In a 16 A socket, four brass fingers grip a 5 mm plug pin, and brass slackens when it runs warm. This piece keeps the fingers pressed on the pin.
- Fingers: 7 across, with a groove 6.6 across and 3.2 wide, starting 1.2 behind their front end.
- The pin spreads the fingers by 0.1 a side.
- Surrounding bore: 8.7 across; the piece must not touch it.
- Fitted by hand over the front of the fingers, which can be squeezed together.
- Temperature up to 50 K above a 40 °C room; thousands of pluggings.
- Two per socket, 200,000 a year.

An open ring does the job in one piece and can be pushed over the 7 mm front end before it drops into the 6.6 groove. Stainless 301 strip keeps its spring at 90 °C, where brass relaxes, and needs no plating.

The strip is 3 wide, leaving 0.2 in the groove, and 0.3 thick. Fitted, it measures 7.2 across, about 0.75 a side clear of the bore when centred. It wraps 310 degrees, with 0.5 straight at each end, so a gap remains for it to open.

It is stamped and curled in one machine. The inside radius of 3.3 is 11 times the thickness, an easy bend for hard strip. Its inside just fits the groove, so it loads the fingers when the pin spreads them; the grip must be tested with a gauge pin.

The model, in build123d:

```python
"""Live band."""

from build123d import *

LIVE = 5
EARTH = 7
GROOVE = 1.6
BAND_W, BAND_ARC, BAND_END = 3, 310, 0.5
BAND_T = {LIVE: 0.3, EARTH: 0.4}


def polar(r, angle, along=0):
    """The point at r and angle, moved along the tangent there."""
    return tuple(Vector(r, along).rotate(Axis.Z, angle))[:2]


pin = LIVE

r = (pin + GROOVE + BAND_T[pin]) / 2
with BuildPart() as body:
    with BuildSketch():
        with BuildLine():
            ring = CenterArc((0, 0), r, 0, BAND_ARC)
            Line((r, -BAND_END), ring @ 0)
            Line(ring @ 1, polar(r, BAND_ARC, BAND_END))
        trace(line_width=BAND_T[pin])
    extrude(amount=BAND_W / 2, both=True)

result = body.part
```
